- This is the lower skin of a quadcopter's centre. It presses four arm roots against the plate above, and the screw heads bear on it.
- Positions are from the centre of the board pattern, x forward, y left, in mm.
- Eight M3 screws from below: (±37.6, ±22.5) and (±37, ±11.55), heads 5.7 mm across.
- Arm roots reach x = ±44.4. At the front, a camera cage closes over the edge at x = 44.45.
- Four board screws sit above this plate on a 30.5 mm square, also with 5.7 mm heads. They must come out with the frame assembled.
- Each motor pulls 10 N upward, 78 mm outside the nearest screw. Hard landings load the arms the same way.
- Wet grass, grit and constant vibration.
- Yearly need: 500.

An arm pushed up at its motor levers its root down, so this plate must cover the roots and carry the screw heads. Carbon sheet of 2 mm does that at low weight, and routing suits a flat shape at 500 a year.

The plate is 89.7 x 58.8 mm. It stops 0.9 mm behind the rear roots, since nothing further back needs clamping. Its front edge is at x = 44.4, which leaves the cage 0.05 mm.

All eight screw holes are 3.1 mm, because these screws set the arms' positions. The four holes under the boards are 6 mm, so a 5.7 mm head passes through with its driver and a spacer can be changed without opening the sandwich. They leave 3.5 mm to the plate's edge.

A window of 22 x 15 mm in the middle saves weight.

CAD program (build123d, mm):

```python
"""Brace plate."""

import math
from build123d import *

def polar(radius, angle, about=(0, 0)):
    return about[0] + radius * math.cos(math.radians(angle)), about[1] + radius * math.sin(math.radians(angle))


def both_sides(half):
    """A whole outline from its left half. A round on the centre line stands once."""
    return half + [(x, -y, r) for x, y, r in reversed(half) if y]


def left_and_right(x, y):
    return [(x, y), (x, -y)]


PLATE_T = 2
M3_CLOSE = 3.1  # for the eight screws that set the arms
CAMERA_WIDTH, CAMERA_PLAY = 28, 0.2  # full-size FPV camera, between the cheeks
SPACER_L = 18
CHEEK_Y = (CAMERA_WIDTH + CAMERA_PLAY) / 2
CAGE_T = CHEEK_Y - SPACER_L / 2
CAGE_Y = CHEEK_Y - CAGE_T / 2
INNER_BOLT, OUTER_BOLT = (37, CAGE_Y), (37.6, 22.5)  # at the nose the inner bolt enters the cage's foot
STACK_PITCH = 30.5  # 30.5 x 30.5 M3 flight controller pattern
STACK_HOLES = [(x * STACK_PITCH / 2, y * STACK_PITCH / 2) for x in (1, -1) for y in (1, -1)]
CAGE_BOLTS = left_and_right(*INNER_BOLT)
NUT_BOLTS = left_and_right(*OUTER_BOLT) + left_and_right(-OUTER_BOLT[0], OUTER_BOLT[1]) + left_and_right(-INNER_BOLT[0], INNER_BOLT[1])
LOBE_R = 6.8
WAIST = [(*OUTER_BOLT, LOBE_R), (0, 92.3, -72), (-37.9, 22, 7.4)]
BRACE_OUTLINE = both_sides(WAIST)  # its ends are straight
BRACE_WINDOW = both_sides([(9, 0, 2), (4, 5.5, 2), (-4, 5.5, 2), (-9, 0, 2)])  # lightening
DRIVER_HOLE_D = 6  # reaches the stack screws through the brace plate


def profile(rounds):
    """The sketch inside an outline: its rounds, joined by their common tangents."""
    runs = []
    for (xa, ya, ra), (xb, yb, rb) in zip(rounds, rounds[1:] + rounds[:1]):
        lean = math.asin(round((ra - rb) / math.hypot(xb - xa, yb - ya), 9))
        outward = math.degrees(math.atan2(yb - ya, xb - xa) + lean) - 90
        runs.append((polar(ra, outward, (xa, ya)), polar(rb, outward, (xb, yb)), outward))
    with BuildSketch() as sketch:
        with BuildLine():
            for (_, _, radius), (_, arrive, before), (leave, end, _) in zip(rounds, runs[-1:] + runs, runs):
                if radius:
                    TangentArc(arrive, leave, tangent=polar(1, before + 90))
                if math.dist(leave, end) > 1e-6:
                    Line(leave, end)
        make_face()
    return sketch.sketch


with BuildPart() as plate:
    with BuildSketch():
        add(profile(BRACE_OUTLINE))
        add(profile(BRACE_WINDOW), mode=Mode.SUBTRACT)
    extrude(amount=PLATE_T)
    with Locations(*NUT_BOLTS, *CAGE_BOLTS):
        Hole(M3_CLOSE / 2)
    with Locations(*STACK_HOLES):
        Hole(DRIVER_HOLE_D / 2)

result = plate.part
```
